The camping pot needs a cover that centres itself and lets steam out. Datum: the pot's axis at the top of its rim.

The mouth is 168 mm in bore, with a rolled rim 5.5 mm thick centred at radius 86.75. A knob 50 mm across and 10.9 mm high sits in the middle. Fingers reach under its edge, which is 7.3 mm above its foot. An M4 screw holds it from below; its head and a 9 mm washer take 3 mm of height under the cover. The knob's foot has a hollow, 1 mm deep and 6 mm in ball radius, 9 mm off the axis, to stop it turning.

Packing leaves 18 mm above the datum, knob included. Laid on a table, right way up, it must not rock on the screw. Keep it under 95 g. It sees steam, salt and knocks. Yearly need: 50,000.

I press it from 0.8 mm 3003-H14 aluminium, about 80 g, and hard anodise it against salt. A sloping wall enters the mouth with 1 mm of play on diameter and centres the lid. Its 5.8 mm rolled edge lies on the pot's rim, metal on metal, so steam escapes.

Inside the wall a channel sinks 9.25 mm below the rim, and its floor stands on the table. From there the sheet rises 11 mm to a ring, which stiffens it, and falls to a dish 4.5 mm above the channel's floor. The screw and washer take 3 mm of that, so 1.5 mm stays free.

The dish gives fingers room under the knob and keeps the knob's top about 7 mm above the rim. A ball-shaped pip, 1 mm high, is pressed up into the knob's hollow. The screw hole is 4.5 mm. Sloping walls and two draws help to keep the sheet from splitting.

CAD program (OpenSCAD, mm):

```openscad
/* Lid. z = 0 is the underside of the channel's floor, 9.25 mm below the top of the pot's rim. */

$fn = 96;
ROUND_FN = 180; // facets around the lid
BEND_STEPS = 8; // facets across a bend
BEAD_STEPS = 32; // facets around the bead

CURL = 295; // degrees that a rim is rolled through
LID_SHEET = 0.8;
LID_BEAD = 5.8;
LID_RIM = 89.2;
// heights of the dish's floor, the ring, and where the bead begins
DISH = 4.5;
RING = 11;
LID_WALL = 12.4;
LID_LINE = [
    [0, DISH], [31, DISH], [45.5, RING], [63.5, RING], [73.5, 0], [82.7, 0],
    [LID_RIM - LID_BEAD + LID_SHEET, LID_WALL]
];
LID_RADII = [24, 8, 7, 2.4, 2.4];
LID_HOLE = 4.5; // clears M4
// pressed up into the knob's foot, so that the knob can't twist loose
PIP_AT = 9;
PIP_BALL = 6;
PIP_HEIGHT = 1;

function unit(v) = v / norm(v);
function left(v) = [-v.y, v.x];
function reverse(list) = [for (i = [len(list) - 1 : -1 : 0]) list[i]];

// The arc that rounds a corner between two directions, moved to the left by rise.
function bend(corner, way, next, radius, rise) =
    let (
        turn = atan2(cross(way, next), way * next),
        reach = radius * tan(abs(turn) / 2),
        r = sign(turn) * radius,
        centre = corner - way * reach + left(way) * r,
        heading = atan2(way.y, way.x)
    )
    [for (i = [0 : BEND_STEPS])
        let (a = heading + turn * i / BEND_STEPS)
        centre - [-sin(a), cos(a)] * (r - rise)];

// A round shell of sheet from the line of its underside, with its rim rolled outward into a bead.
module shell(line, radii, bead, sheet) {
    ways = [for (i = [0 : len(line) - 2]) unit(line[i + 1] - line[i])];
    last_way = ways[len(ways) - 1];

    function face(rise) = concat(
        [line[0] + left(ways[0]) * rise],
        [for (i = [0 : len(radii) - 1])
            each bend(line[i + 1], ways[i], ways[i + 1], radii[i], rise)]
    );

    inner = bead / 2 - sheet;
    outer = bead / 2;
    centre = line[len(line) - 1] - left(last_way) * inner;

    function on_bead(radius) =
        [for (i = [0 : BEAD_STEPS])
            let (turn = CURL * i / BEAD_STEPS)
            centre + (left(last_way) * cos(turn) + last_way * sin(turn)) * radius];

    under = concat(face(0), on_bead(inner));
    over = concat(face(sheet), on_bead(outer));

    rotate_extrude($fn = ROUND_FN)
        polygon(concat(under, reverse(over)));
}

module with_pip() {
    centre = [PIP_AT, 0, DISH + LID_SHEET + PIP_HEIGHT - PIP_BALL];
    difference() {
        union() {
            children();
            intersection() {
                translate([PIP_AT - PIP_BALL, -PIP_BALL, DISH + LID_SHEET / 2])
                    cube([2 * PIP_BALL, 2 * PIP_BALL, PIP_BALL]);
                translate(centre) sphere(PIP_BALL);
            }
        }
        translate(centre) sphere(PIP_BALL - LID_SHEET);
    }
}

module lid() {
    difference() {
        with_pip() shell(LID_LINE, LID_RADII, LID_BEAD, LID_SHEET);
        cylinder(d = LID_HOLE, h = RING);
    }
}

lid();
```
